A 2.9 kg servo motor drives a robot's shoulder by a toothed belt, and a plate must hang it in the turret's side and let a fitter tension the belt by about 3 mm. The motor has an 80 mm square flange, a 70 mm pilot 1.8 mm high and four M5 threads on a 90 mm circle, at 45° to its sides; with zero on its axis, the turret offers M5 threads in three flat lands at (53, 0), (−53, 0) and (0, 53), and the belt line runs at 55.5° to the x axis with a working pull of about 200 N. Square to the belt line, bosses leave a radius of 62.5 mm free round the motor. Production is 1,500 a year.

The plate must slide along the belt line and nowhere else, so its three fixing holes are slots 5.5 mm wide, turned to 55.5° and giving 3 mm of travel. Screws with washers clamp it once the belt is tight.

A round outline, 122 mm across, suits the room: it keeps 1.5 mm from the bosses, and movement along the belt does not bring it nearer to them. It also leaves over 4 mm of metal outside each slot.

The motor's pilot sits in a 70.3 mm hole, with four 5.5 mm holes for its screws. Everything is flat and goes through, so one laser cut from 4 mm mild steel makes the part, with deburring and zinc plating after it. The 0.3 mm of play at the pilot does no harm, because the belt tension is set by hand anyway.

The model, in build123d:

```python
"""J2 motor plate."""

from math import acos, cos, radians, sin, tan
from typing import NamedTuple
from build123d import *

LOBE_SLANT = 34.5
STOCK = 2
Z = Vector(0, 0, 1)


def polar(r, angle, centre=(0, 0)):
    return centre[0] + r * cos(radians(angle)), centre[1] + r * sin(radians(angle))


def ring(d, count, start=0, centre=(0, 0)):
    return [polar(d / 2, start + 360 * k / count, centre) for k in range(count)]


def level(z):
    """The plan (x, y) at z."""
    return Plane.XY.offset(z)


def on(plane, spots):
    return [plane.from_local_coords(spot) for spot in spots]


def traced(runs):
    """The face inside a chain of corners (one point) and arcs (three points)."""
    with BuildSketch() as sketch:
        with BuildLine():
            for run, following in zip(runs, runs[1:] + runs[:1]):
                if len(run) == 3:
                    ThreePointArc(*run)
                if (Vector(run[-1]) - Vector(following[0])).length > 1e-6:
                    Line(run[-1], following[0])
        make_face()
    return sketch.sketch.face()


def rounded(corners, inset=0):
    """An anticlockwise polygon of (u, v) or (u, v, radius), drawn in by inset."""
    runs = []
    for before, corner, after in zip(corners[-1:] + corners[:-1], corners, corners[1:] + corners[:1]):
        point = Vector(corner[:2])
        back, ahead = (Vector(before[:2]) - point).normalized(), (Vector(after[:2]) - point).normalized()
        half, middle = acos(back.dot(ahead)) / 2, (back + ahead).normalized()
        convex = 1 if ahead.cross(back).Z > 0 else -1
        point += middle * convex * inset / sin(half)
        if len(corner) == 2 or not corner[2]:
            runs.append([point])
            continue
        r = max(corner[2] - convex * inset, 0.5)
        runs.append([point + back * r / tan(half), point + middle * (r / sin(half) - r), point + ahead * r / tan(half)])
    return traced(runs)


def turned(profile, at=(0, 0, 0), way=Z):
    """A revolve of (radius, height) or (radius, height, fillet) about an axis."""
    with BuildPart() as body:
        revolve(Plane.XZ * rounded(profile), Axis.Z)
    return Plane(at, z_dir=way).location * body.part


PITCH = {3: 0.5, 4: 0.7, 5: 0.8, 6: 1, 8: 1.25, 10: 1, 12: 1.75}  # M10 is a fine thread, the others are coarse
TAP_DRILL = {3: 2.5, 4: 3.3, 5: 4.2, 6: 5, 8: 6.8, 10: 9, 12: 10.2}
CLEARANCE = {3: 3.4, 4: 4.5, 5: 5.5, 6: 6.6}
CAP_HEAD = {3: (5.5, 2.5), 4: (7, 3), 5: (8.5, 4), 6: (10, 5), 8: (13, 6)}
WASHER = {4: (4.3, 9, 0.8), 5: (5.3, 10, 1), 6: (6.4, 12, 1.6), 8: (8.4, 23, 4)}  # M8: DIN 6340, hardened
SUNK_HEAD = 2.24
DRILL_POINT = 140


class Drilled(NamedTuple):
    """Holes that open toward way. depth is that of the full diameter."""
    points: list
    way: Vector
    d: float
    depth: float
    tap: int = 0
    thread: float = 0
    sink: float = 0
    flat: bool = False
    ream: bool = False

    def tools(self):
        r, top = self.d / 2, max(self.tap, self.d) / 2
        mouth = [(top, top - self.sink / 2), (self.sink / 2 + 0.5, 0.5)] if self.sink else [(top, 0.5)]
        if self.ream:
            foot = [(r - 0.1, -self.depth - 1), (r - 0.1, -self.depth), (r, -self.depth)]
        else:
            foot = [(r, -self.depth)] + ([(r, -self.thread), (top, -self.thread)] if self.tap else [])
        tip = foot[0][1] - (0 if self.flat else foot[0][0] / tan(radians(DRILL_POINT / 2)))
        tool = turned([(0, tip), *foot, *mouth, (0, 0.5)])
        return [Plane(point, z_dir=self.way).location * tool for point in self.points]


def threaded(points, way, size, length, through=False):
    thread = length + (2 if through else 1.5) * PITCH[size]
    return Drilled(points, way, TAP_DRILL[size], thread + 2 * PITCH[size], size, thread)


class Screws(NamedTuple):
    """Screws whose heads lie at points, toward way, and clamp grip."""
    points: list
    way: Vector
    size: int
    length: int
    grip: float
    head: str = "Cap"
    washer: bool = False

    @property
    def lift(self):
        return WASHER[self.size][2] if self.washer else 0

    def below(self, depth):
        return [Vector(point) - self.way * depth for point in self.points]

    def clear(self, depth=0, skip=0):
        sink = SUNK_HEAD * self.size if self.head == "Countersunk" and not skip else 0
        return Drilled(self.below(skip), self.way, CLEARANCE[self.size], (depth or self.grip) + 0.5, sink=sink)

    def clear_from_behind(self):
        return Drilled(self.below(self.grip), -self.way, CLEARANCE[self.size], self.grip + STOCK + 0.5)

    def spot(self, depth, d=0):
        return Drilled(self.below(-depth), self.way, d or (WASHER[self.size][1] if self.washer else CAP_HEAD[self.size][0]) + 1, depth, flat=True)

    def tapped(self, through=0):
        return threaded(self.below(self.grip), self.way, self.size, through or self.length - self.grip - self.lift, bool(through))

    def tapped_from_behind(self, wall):
        return threaded(self.below(self.grip + wall), -self.way, self.size, wall, True)

    def moved(self, place):
        return self._replace(points=[(place * Pos(point)).position for point in self.points], way=(place * Pos(self.way)).position - place.position)


class Motor(NamedTuple):
    """An AC servo motor: flange on z = 0, shaft up, sockets toward +x. Flying leads leave there toward the rear."""
    side: float
    length: float
    pilot: float
    circle: float
    bolt: int
    shaft: float
    reach: float
    encoder: float
    brake: float = 0
    leads: bool = False

    @property
    def holes(self):
        return ring(self.circle, 4, 45)

    def socket(self, which):
        z = {"encoder": self.encoder / 2, "brake": self.encoder + self.brake / 2, "power": self.encoder + self.brake + 10}[which]
        return Vector(self.side / 2, 0, z - self.length)

    def outlet(self, which):
        return self.socket(which) + Vector(2.5, {"encoder": -9, "brake": -3, "power": 3}[which], -4)


MOTOR_750 = Motor(80, 140, 70, 90, 5, 19, 32, 20, 30)
J2_PLATE_SCREWS = Screws(on(level(4), [(53, 0), (-53, 0), (0, 53)]), Z, 5, 16, 4, washer=True)
BELT_TAKE_UP = 3


def spots(screws):
    return [(point.X, point.Y) for point in screws.points]


def pierce(centres, d):
    with Locations(*centres):
        Circle(d / 2, mode=Mode.SUBTRACT)


def motor_seat(motor, screws, pull, turn=0):
    """The motor's pilot and bolt holes, and slots along the pull of its belt."""
    pierce([(0, 0)], motor.pilot + 0.3)
    pierce(ring(motor.circle, 4, 45 + turn), CLEARANCE[motor.bolt])
    with Locations(*spots(screws)):
        SlotCenterToCenter(BELT_TAKE_UP, CLEARANCE[screws.size], rotation=pull, mode=Mode.SUBTRACT)


with BuildPart() as piece:
    with BuildSketch():
        Circle(61)
        motor_seat(MOTOR_750, J2_PLATE_SCREWS, 90 - LOBE_SLANT)
    extrude(amount=4)

result = piece.part
```
